A cast machine head, 172 mm wide and 284 mm high, needs a cover around its front. It gives the head a clean face and frames two sight windows. Sixty a year.

Heights are from the block's underside, depths from its front face. The block's two upright front corners are chamfered 3 mm. Six M4 threads are in the front face, 57 mm either side of centre, at heights 10, 143 and 275 mm. A guard tunnel crosses the block from side to side, 90 × 50 mm outside and 82 × 42 mm inside, centred at depth 78 mm and height 35 mm. Its inside must stay visible from both sides, but its edges should be hidden.

A cable gland with a 15 mm hexagon sits on the front face, 52 mm left of centre as one looks at it, at height 81 mm. Separate side covers begin at depth 127 mm. A tray rests on the block's top. The cover is wiped down daily and carries no load.

Nothing loads this piece, so 2 mm 5052 sheet is enough, and it folds without cracking. It is one U, laser-cut and bent twice, then painted. One piece leaves no joint at the front corners.

The U is 177 mm wide outside and 282.5 mm high, which leaves 1 mm at the block's underside and 0.5 mm below the tray. Its wings stop 0.5 mm short of the side covers. Inside, the U is 173 mm wide, which gives 0.5 mm a side. At 172 mm, just as the block is, it would have no room for paint or folding error, and bends of 4 mm inside radius would foul the edges of the block's chamfers by 0.1 mm. Its bends are 3 mm inside and clear them.

Each wing has an 82 × 42 mm window. That covers the tunnel's edge, 4 mm thick, all round, while the full 82 × 42 mm inside stays in view. A window 86 mm long would let 2 mm of the edge show at front and back. Behind the window 7.5 mm of sheet remains.

The six screw holes are 4.5 mm. A 20 mm hole clears the gland's hexagon, 17.3 mm over its corners, so the gland seals on the casting and not on the sheet.

The model, in CadQuery:

```python
"""Front cover. Stands with its front on z = 0 and its wings up; the block's front face is at z = 2.
y is the height, with the block's underside at y = 79; x runs to the left as one looks at the front."""

import cadquery as cq

BODY_X = 86
BODY_FRONT = -426
BODY_Z = 79
BODY_TOP = 363
WINDOW_FRONT, WINDOW_REAR, WINDOW_LOW, WINDOW_HIGH = -389, -307, 93, 135  # the tunnel's inside
SHEET_T, BEND_R, SEAM_Y = 2, 2, -299
SIDE_GAP, FRONT_BEND_R = 0.5, 3  # room for paint and folding error; bends that clear the block's chamfers
SCREW_ROWS = (89, 222, 354)
FRONT_SCREWS = [(x, z) for x in (-57, 57) for z in SCREW_ROWS]
PROBE_ENTRY = (-52, 160)
PROBE_GLAND = 12
GLAND_ROOM = 8
CLEAR = {3: 3.4, 4: 4.5, 5: 5.5, 6: 6.6, 8: 9, 10: 11, 12: 13.5}


def channel(width, height, length, radius=BEND_R):
    """A U of sheet that stands on z = 0 and runs along y."""
    outside = (
        cq.Workplane("XY")
        .box(width, length, height, centered=(True, False, False))
        .edges("|Y and <Z")
        .fillet(radius + SHEET_T)
    )
    inside = (
        cq.Workplane("XY", origin=(0, 0, SHEET_T))
        .box(width - 2 * SHEET_T, length, height, centered=(True, False, False))
        .edges("|Y and <Z")
        .fillet(radius)
    )
    return outside.cut(inside)


wing = SEAM_Y - BODY_FRONT + SHEET_T - 0.5
cover = channel(
    2 * (BODY_X + SIDE_GAP + SHEET_T), wing, BODY_TOP - BODY_Z - 1.5, FRONT_BEND_R
).translate((0, BODY_Z + 1, 0))

window = (
    cq.Workplane(
        "YZ",
        origin=(0, (WINDOW_LOW + WINDOW_HIGH) / 2, (WINDOW_FRONT + WINDOW_REAR) / 2 - BODY_FRONT + SHEET_T),
    )
    .rect(WINDOW_HIGH - WINDOW_LOW, WINDOW_REAR - WINDOW_FRONT)
    .extrude(2 * BODY_X, both=True)
    .edges("|X")
    .fillet(BEND_R)
)
screw_holes = (
    cq.Workplane("XY")
    .pushPoints([(-x, z) for x, z in FRONT_SCREWS])
    .circle(CLEAR[4] / 2)
    .extrude(SHEET_T)
)
probe_hole = (
    cq.Workplane("XY")
    .center(-PROBE_ENTRY[0], PROBE_ENTRY[1])
    .circle((PROBE_GLAND + GLAND_ROOM) / 2)
    .extrude(SHEET_T)
)

result = cover.cut(window).cut(screw_holes).cut(probe_hole)
```
